Two cross members join a crawler's track modules, one at the front and one at the rear. Datum: the member's axis at mid-width.

- Ends: aluminium hanger plates with inner faces 423.5 mm either side of the datum. Each is 20 mm thick, with a 40.2 mm hole through it for a weld on both faces.
- Three lengthwise 32 mm tubes meet it from one side at 0 and ±325 mm, their ends notched for a 40 mm round.
- Guy-wire eyes stand on top at ±325 mm.
- Cable clips need M5 threads on the side away from the lengthwise tubes, at axis height, ±265 and ±295 mm.
- Load: 550 N m of vertical bending at each end, either way, when the laden vehicle stands on opposite track ends. A separate flat brace spreads the tow rope's pull.
- All joints are welded and get no heat treatment afterwards.
- Sea water; 24 a year.

The holes fix the outside at 40 mm, so the wall has to carry the load. Welded 6061 bears about 110 MPa. With a 10 mm wall the modulus is 5,890 mm³ and 550 N m gives 93 MPa; a 5 mm wall would give 128. Going thicker gains little, since metal near the axis hardly works in bending.

The piece is stock 6061-T6 tube, sawn square to 879 mm. It enters each plate by 16 mm, which leaves 4 mm of the hole for the outer weld.

The only holes are four M5 threads. They lie at axis height, where vertical bending stresses the metal least, and the 10 mm wall gives them a full thread without inserts. They are drilled and tapped 11 mm deep, right through into the round bore; holes only as deep as the wall would leave a skin of up to 0.3 mm against it. The guy eyes and the lengthwise tubes are welded to the outside, so no bolt passes through the tube.

The part in OpenSCAD (millimetres):

```openscad
// Cross tube.

$fn = 96;
eps = 0.01;

TRACK_X = 572;
RAIL_U = 116;
RAIL_W = 25;
FRAME_U = RAIL_U + RAIL_W / 2;
CROSS_D = 40;
CROSS_WALL = 10;
HANGER_T = 20; // takes the twist when the laden vehicle stands on two corners
CROSS_X = TRACK_X - FRAME_U - HANGER_T;
SOCKET_L = 16;
CROSS_SCREW_XS = [265, 295];
CROSS_SCREW_D = 5;
CROSS_SCREW_DEPTH = CROSS_WALL + 1; // 1 deeper than the wall, to break fully into the round bore

module cross_screws() {
    for (x = CROSS_SCREW_XS, side = [-1, 1])
        translate([side * x, -CROSS_D / 2 - eps, 0])
            rotate([-90, 0, 0])
                cylinder(d = CROSS_SCREW_D, h = CROSS_SCREW_DEPTH + eps);
}

module round_tube(d, thickness, length) {
    rotate([90, 0, 90])
        linear_extrude(height = length, center = true)
            difference() {
                circle(d = d);
                circle(r = d / 2 - thickness);
            }
}

difference() {
    round_tube(CROSS_D, CROSS_WALL, 2 * (CROSS_X + SOCKET_L));
    cross_screws();
}
```
